The upper crankshaft of a toy's clockwork needs gearing that takes drive in and passes some on to the escapement. All depths are from the shaft's shoulder, toward the frame plate at 3.1 mm.

- Seat: 2 mm round, flat 0.8 mm from the axis, 3 mm long.
- Driver: 60 teeth, module 0.35, shift -0.4, 21.4 mm over its tips, at depths 0.3 to 1.7. Its axis is 10.39 mm behind and 6.49 mm below. With our flat up, it has a tooth pointing straight back; mesh there. We turn six times as fast.
- Escape pinion: 10 teeth, module 0.3, shift +0.4, at depths 1.5 to 2.9. Its axis is 3.08 mm behind and 8.46 mm above. It turns five times as fast as we do.

Pressure angle is 20° throughout. At most 4.7 N mm comes in, at 120 rpm. Quantity: 50,000 a year, indoors.

Two ratios sit on one seat, so both gears are moulded as one piece in PA6 and can't turn against each other.

The input has 10 teeth of module 0.35, shifted +0.4 against undercut and to suit the driver. It is 2 mm wide. The output has 50 teeth of module 0.3 with a shift of -0.4, so the centre distance is 0.3 × 60 / 2 = 9 mm, as the two axes require.

The large wheel is 15.4 mm across and overlaps the driver in side view. It has to fit between the driver's face at 1.7 mm and the plate at 3.1 mm. At 0.9 mm thick, from 2.0 to 2.9 mm, it clears them by 0.3 and 0.2 mm.

The bore has the shaft's flat and 0.04 mm of grip. An input tooth is centred 8° to the rear of the flat's normal, which makes it mesh with the flat up.

CAD program (build123d, mm):

```python
"""Second wheel. Z = 0 is where the two gears meet, at a depth of 2 mm; Z points back to the shaft's shoulder, X to the rear and Y up."""

from functools import cache
from math import acos, atan2, cos, degrees, pi, radians, sin, tan
from build123d import *

ARBOR = (4.8, 30.5)
MODULE, WHEEL_TEETH, PINION_TEETH, SHIFT, BACKLASH = 0.35, 60, 10, 0.4, 0.05
FINE_MODULE, SECOND_TEETH = 0.3, 50
CRANK_SPREAD = 32  # the crankshafts lie so far above and below the way forward from the arbor
CRANK_REACH = MODULE * (WHEEL_TEETH + PINION_TEETH) / 2
CRANK_Y = ARBOR[0] - CRANK_REACH * cos(radians(CRANK_SPREAD))
CRANK_GAP = 2 * CRANK_REACH * sin(radians(CRANK_SPREAD))
UPPER = (CRANK_Y, ARBOR[1] + CRANK_GAP / 2)
GRIP = 0.04
GEAR_SEAT_D = 2
GEAR_FLAT = 0.8
PINION_W = 2
SECOND_W = 0.9


def polar(r, angle):
    return r * cos(radians(angle)), r * sin(radians(angle))


def flatted(diameter, flat, turn=0, grip=0.0):
    """A round with a flat toward +Y, or the bore that is pressed on it."""
    with BuildSketch() as section:
        Circle((diameter - grip) / 2)
        with Locations(Rot(0, 0, turn) * Pos(0, flat - grip / 2)):
            Rectangle(diameter, diameter, align=(Align.CENTER, Align.MIN), mode=Mode.SUBTRACT)
    return section.sketch


@cache
def gear_outline(module, teeth, shift):
    """Involute teeth of 20 degrees, the first on +X. A pinion's tips are cut back to keep a land."""
    pitch_r, pressure = module * teeth / 2, radians(20)
    base_r, root_r = pitch_r * cos(pressure), pitch_r + module * (shift - 1.2)
    tip_r = pitch_r + module * (shift + (0.9 if shift > 0 else 1))
    half = (module * (pi / 2 + 2 * shift * tan(pressure)) - BACKLASH) / (2 * pitch_r) + tan(pressure) - pressure
    flank = [polar(r, degrees(half - tan(acos(base_r / r)) + acos(base_r / r))) for r in (base_r, (base_r + tip_r) / 2, tip_r)]
    foot = Vector(*flank[0]) * ((root_r - module) / base_r)
    with BuildSketch() as tooth:
        with BuildLine():
            Line(foot, flank[0])
            ThreePointArc(flank)
            mirror(about=Plane.XZ)
            for corner in (foot, Vector(*flank[2])):
                Line(corner, (corner.X, -corner.Y))
        make_face()
    with BuildSketch() as gear:
        with PolarLocations(0, teeth):
            add(tooth.sketch)
        Circle(root_r)
    return gear.sketch


def meshed(wheel, wheel_turn, wheel_teeth, pinion):
    """The turn of a pinion whose teeth fall between those of its wheel."""
    line = degrees(atan2(pinion[1] - wheel[1], pinion[0] - wheel[0]))
    return line + 180 + (0.5 + (line - wheel_turn) * wheel_teeth / 360) * 360 / PINION_TEETH


UPPER_TURN = meshed(ARBOR, 0, WHEEL_TEETH, UPPER)
disc = gear_outline(FINE_MODULE, SECOND_TEETH, -SHIFT)
turn = UPPER_TURN

with BuildPart() as gear:
    extrude(gear_outline(MODULE, PINION_TEETH, SHIFT).moved(Rot(0, 0, turn)), PINION_W, dir=(0, 0, 1))
    extrude(disc.moved(Rot(0, 0, turn)), SECOND_W, dir=(0, 0, -1))
    extrude(flatted(GEAR_SEAT_D, GEAR_FLAT, grip=GRIP), PINION_W, both=True, mode=Mode.SUBTRACT)

result = gear.part
```
